- Closes the opening in the sloping nose of a robot's sheet-metal body, from inside.
- Datum: the lower bend line of the slope, on the centre line; s runs up the slope, which is 186 mm long.
- Opening: from s = 16 to s = 168 mm. Its half-width falls from 181 mm at the bottom to 153 mm at the top.
- Side walls inside the body: half-width 195 mm at the bottom of the slope, 161 mm at the top.
- The body has 4.5 mm screw holes at x = ±150 mm, s = 10 and 175.5 mm. Screws go in from outside, and nobody can hold a nut behind them.
- Carries no load; it keeps out dust and splashes.
- One a year.

With no load to carry, this is a flat plate that must seal round its edge and accept screws from one side. It is laser cut from 1.9 mm 5052 sheet and powder coated, with no bends.

The outline follows the tapering nose. It runs from s = 3 to 182.5 mm, so it laps the opening by 13 mm at the bottom and 14.5 mm at the top. At the sides the lap is about 7 mm. That band takes a bead of silicone. The edge stays 4 mm inside the leaning walls, and the corners are rounded to 3 mm.

Four 5.4 mm holes take self-clinching M4 nuts, pressed in before fitting. They stay put while the screws are driven from outside, and they give full threads that the sheet alone could not. Their centres lie 7 mm from the lower and upper edges, and makers ask for 6.9 mm with an M4 nut. This sets the length of the outline: with 0.5 mm less at each end the holes would be 0.4 mm too near the edge, which could bulge there and grip the nut less well. At this length the panel still clears the bends.

The part in CadQuery (millimetres):

```python
"""Nose panel."""

import math
import cadquery as cq

SHEET = 1.9
HEAVY = 3.04
CLINCH = {3: 4.2, 4: 5.4, 5: 6.4, 6: 8.7}  # holes for self-clinching nuts and standoffs


def grid(us, vs):
    return [(u, v) for u in us for v in vs]


def both(u):
    return (-u, u)


HULL_X = 198
HULL_Y = 310
WALL_X = HULL_X - HEAVY
SHELL_X, ROOF_X, SHOULDER_Z, ROOF_Z, BROW_Y = WALL_X + SHEET, 163, 352, 480, -175
NOSE_ANGLE = math.atan2(ROOF_Z - SHOULDER_Z, BROW_Y + HULL_Y)
NOSE_L = (ROOF_Z - SHOULDER_Z) / math.sin(NOSE_ANGLE)
LEAN = math.atan2(SHELL_X - ROOF_X, ROOF_Z - SHOULDER_Z)
NOSE_BOLTS = grid(both(150), (10, NOSE_L - 10.5))


def inside_width(z):
    """Half the width between the leaning sides at that height."""
    return SHELL_X - (z - SHOULDER_Z) * math.tan(LEAN) - SHEET / math.cos(LEAN)


def nose_outline(low, high, inset):
    right = [(inside_width(SHOULDER_Z + s * math.sin(NOSE_ANGLE)) - inset, s) for s in (low, high)]
    return right + [(-x, y) for x, y in right[::-1]]


def make_nose_panel():
    return (
        cq.Workplane("XY")
        .polyline(nose_outline(3, NOSE_L - 3.5, 4))  # 7 mm from the nuts' centres to either end
        .close()
        .extrude(SHEET)
        .edges("|Z")
        .fillet(3)
        .faces(">Z")
        .workplane(origin=(0, 0, 0))
        .pushPoints(NOSE_BOLTS)
        .hole(CLINCH[4])
    )


result = make_nose_panel()
```
